A bicycle's handlebar is gripped between the stem and this removable cap. The bar's seat is smooth, painted steel, 25.4 mm across and 60 mm long; the stem's half is 44 mm wide and 50 mm high, and its face stops 1 mm behind the bar's axis. Four M6 socket screws with 10 mm heads go through the cap into the stem, 14 mm to each side of the middle and 18.5 mm above and below the bar's axis. Pushing 450 N on one grip tries to turn the bar in the clamp with up to 102 Nm. The cap faces forward, in plain sight and in the weather, and 3,000 are made a year.

Grip comes from the four screws. At 6 kN each, with a friction of 0.15 on the smooth paint, they would hold only 24,000 x 2 x 0.15 x 12.7 = 91 Nm, short of the 102 asked. So they must be class 8.8 and tightened to 9 kN each, which takes about 10 Nm on the key. Then they hold 36,000 x 2 x 0.15 x 12.7 = 137 Nm.

The shape is constant along the bar, so I extrude it in 6061-T6 and saw it to 44 mm to match the stem. Only four 6.6 mm holes remain to be drilled. Anodising leaves a bright face that stands the weather.

Two flat flanges, 10 mm thick, take the screws. Between them a hump of 17 mm radius passes over the bar with 4.3 mm of wall. The hump is 13 mm high either way where it leaves the flanges, and the screw heads start at 13.5 mm, so they just clear it and sit flat. The back stops 1 mm ahead of the bar's axis. With the stem's own 1 mm, that leaves a 2 mm gap, so the screws press on the bar and not on the stem.

CAD program (OpenSCAD, mm):

```openscad
// Stem cap.

$fn = 96;

STEM_H = 50;
STEM_HALF = 22;
STEM_GAP = 1;
CAP_SCREWS = [14, 18.5];
CAP_T = 10;
CAP_HUMP = 17;
BAR_SEAT = 25.4;

CAP_HOLES = [for (a = [-1, 1], b = [-1, 1]) [a * CAP_SCREWS[0], b * CAP_SCREWS[1]]];

module plate() {
    translate([STEM_GAP + CAP_T / 2, 0])
        offset(r = 1) offset(delta = -1)
            square([CAP_T, STEM_H], center = true);
}

module hump() {
    intersection() {
        circle(r = CAP_HUMP);
        translate([STEM_GAP, -CAP_HUMP])
            square([CAP_HUMP, 2 * CAP_HUMP]);
    }
}

module seat() {
    circle(d = BAR_SEAT);
}

module screws() {
    for (p = CAP_HOLES)
        translate([0, p[1], p[0]])
            rotate([0, 90, 0])
                cylinder(r = 3.3, h = CAP_HUMP);
}

difference() {
    linear_extrude(height = 2 * STEM_HALF, center = true)
        difference() {
            union() {
                plate();
                hump();
            }
            seat();
        }
    screws();
}
```
